A servo motor drives its gearbox through this pinion, which has to come off from the front when worn; 500 a year are needed. The wheel is right-hand, normal module 1.25, pressure angle and helix both 20 degrees, 9 mm wide and centred 23.5 mm ahead of the motor's mounting face, and needs 12 teeth with a shift of 0.2, within 40 mm of depth. Behind that face the shaft has a 1:10 taper socket, open from 2 mm and ending at 23 mm, whose cone would measure 13 mm across at the face, then a hexagon socket 9.1 mm across flats down to 27.5 mm and an M5 thread; an oil seal for a 13 mm shaft runs from 1.7 to 8.7 mm ahead of it, and peak torque is 4.5 N m at up to 4,000 rpm.

Teeth and seal track need a hard skin over a tough core, so the pinion is 16MnCr5, turned, hobbed left-hand and case hardened. Taper and seal journal are ground. The flanks stay as hardened, so the teeth are thinned for 0.1 mm of backlash.

Teeth and shank are one piece, and the 13 mm journal between them carries the seal. The tips are 19 mm across and full from 18 mm ahead of the face, so the 9 mm wheel is covered. Beyond the teeth a 13.2 mm collar, thinner than their roots, lets the hob run out and houses the countersunk screw head.

A 5.3 mm bore takes the M5 screw and leaves 4 mm of metal under the teeth. The taper is 22 mm long and drives by friction. A 9 mm hexagon at its end takes over if the screw slackens.

CAD program (CadQuery, mm):

```python
"""Pinion."""

import math
import cadquery as cq

SEAL_D = 13
PINION_TEETH, MODULE, HELIX, PRESSURE_ANGLE, SHIFT, BACKLASH = 12, 1.25, -20, 20, 0.2, 0.1
PINION_Z, PINION_L, PINION_NECK_L, PINION_TIP_FROM, PINION_TEETH_TO = -9, 25, 6.5, 9, 20
COLLAR_D = 13.2
SINK_D = 11.2
SINK_IN = 0.2
HEAD_ROOM_D, HEAD_ROOM_L = 11.4, 1.5
PITCH_D = PINION_TEETH * MODULE / math.cos(math.radians(HELIX))
PINION_D = round(PITCH_D + 2 * MODULE * (1 + SHIFT), 1)
TAPER = 0.1
TAPER_Z = 0
TAPER_L = 22
DRIVE_AF = 9
DRIVE_L = 5
PINION_BORE = 5.3
DRIVE_END_Z = TAPER_Z + TAPER_L + DRIVE_L
SHAFT_CHAMFER = 0.3


def polar(r, angle):
    return r * math.cos(math.radians(angle)), r * math.sin(math.radians(angle))


def half_section(points):
    """A closed outline of (diameter, z) points, to revolve about z."""
    return cq.Workplane("XZ").polyline([(d / 2, z) for d, z in points]).close()


def taper_d(z):
    """The diameter of the pinion's taper at a depth z behind the motor's mounting face."""
    return SEAL_D - TAPER * (z - TAPER_Z)


def pinion_blank_points():
    """(diameter, z) along the outside, from the shank's end; z = 0 lies 9 mm ahead of the motor's mounting face, and +z is frontward."""
    c, end, small, large = SHAFT_CHAMFER, PINION_Z - DRIVE_END_Z, PINION_Z - TAPER_Z - TAPER_L, PINION_Z - TAPER_Z
    corners = DRIVE_AF / math.cos(math.radians(30)) - 0.1
    return [(DRIVE_AF - 2 * c, end), (corners, end + 1), (corners, small), (taper_d(TAPER_Z + TAPER_L) - c, small), (taper_d(TAPER_Z + TAPER_L - c), small + c), (SEAL_D, large),
            (SEAL_D, PINION_NECK_L), (PINION_D, PINION_TIP_FROM), (PINION_D, PINION_TEETH_TO - 2 * c), (PINION_D - 4 * c, PINION_TEETH_TO),
            (COLLAR_D, PINION_TEETH_TO), (COLLAR_D, PINION_L - c), (COLLAR_D - 2 * c, PINION_L)]


def pinion_bore_points():
    """(diameter, z) through the head's recess, the countersink and the bore, from the tip."""
    floor, top = PINION_L - HEAD_ROOM_L, PINION_L - SINK_IN
    return [(HEAD_ROOM_D, PINION_L), (HEAD_ROOM_D, floor), (SINK_D - 2 * (top - floor), floor), (PINION_BORE, top - (SINK_D - PINION_BORE) / 2), (PINION_BORE, PINION_Z - DRIVE_END_Z)]


def tooth_gap():
    """The transverse section of one involute gap, centred on +x."""
    helix, normal = math.radians(HELIX), math.radians(PRESSURE_ANGLE)
    pressure = math.atan(math.tan(normal) / math.cos(helix))
    base, root, out = PITCH_D / 2 * math.cos(pressure), PITCH_D / 2 - MODULE * (1.25 - SHIFT), PINION_D / 2 + 0.5
    at_pitch = (math.pi / 2 - 2 * SHIFT * math.tan(normal)) / PINION_TEETH + BACKLASH / PITCH_D

    def flank(r, side):
        roll = math.acos(base / r)
        return polar(r, side * math.degrees(at_pitch - math.tan(pressure) + pressure + math.tan(roll) - roll))

    radii = [base + 0.02 + (out - base) * k / 5 for k in range(6)]
    left, right = (cq.Edge.makeSpline([cq.Vector(*flank(r, side)) for r in radii]) for side in (1, -1))
    heel = root + 0.08 * MODULE, 0.42 * MODULE  # left by the hob's rounded tip
    bottom = cq.Edge.makeSpline(
        [left.startPoint(), cq.Vector(*heel), cq.Vector(root, 0), cq.Vector(heel[0], -heel[1]), right.startPoint()],
        tangents=[left.tangentAt(0) * -1, right.tangentAt(0)],
    )
    return cq.Wire.assembleEdges([left, bottom, right, cq.Edge.makeLine(right.endPoint(), left.endPoint())])


twist = math.degrees(math.tan(math.radians(HELIX)) / (PITCH_D / 2))  # degrees a millimetre
gap = (
    cq.Workplane("XY")
    .add(tooth_gap())
    .toPending()
    .twistExtrude(PINION_TEETH_TO + 2, twist * (PINION_TEETH_TO + 2))
    .translate((0, 0, -1))
)

pinion = half_section([*pinion_blank_points(), *pinion_bore_points()]).revolve(360, (0, 0, 0), (0, 1, 0))
for i in range(PINION_TEETH):
    pinion = pinion.cut(gap.rotate((0, 0, 0), (0, 0, 1), (i + 0.5) * 360 / PINION_TEETH - twist))

drive = (
    cq.Workplane("XY", origin=(0, 0, PINION_Z - DRIVE_END_Z))
    .circle(SEAL_D / 2)
    .polygon(6, DRIVE_AF / math.cos(math.radians(30)))
    .extrude(DRIVE_L)
)
result = pinion.cut(drive)
```
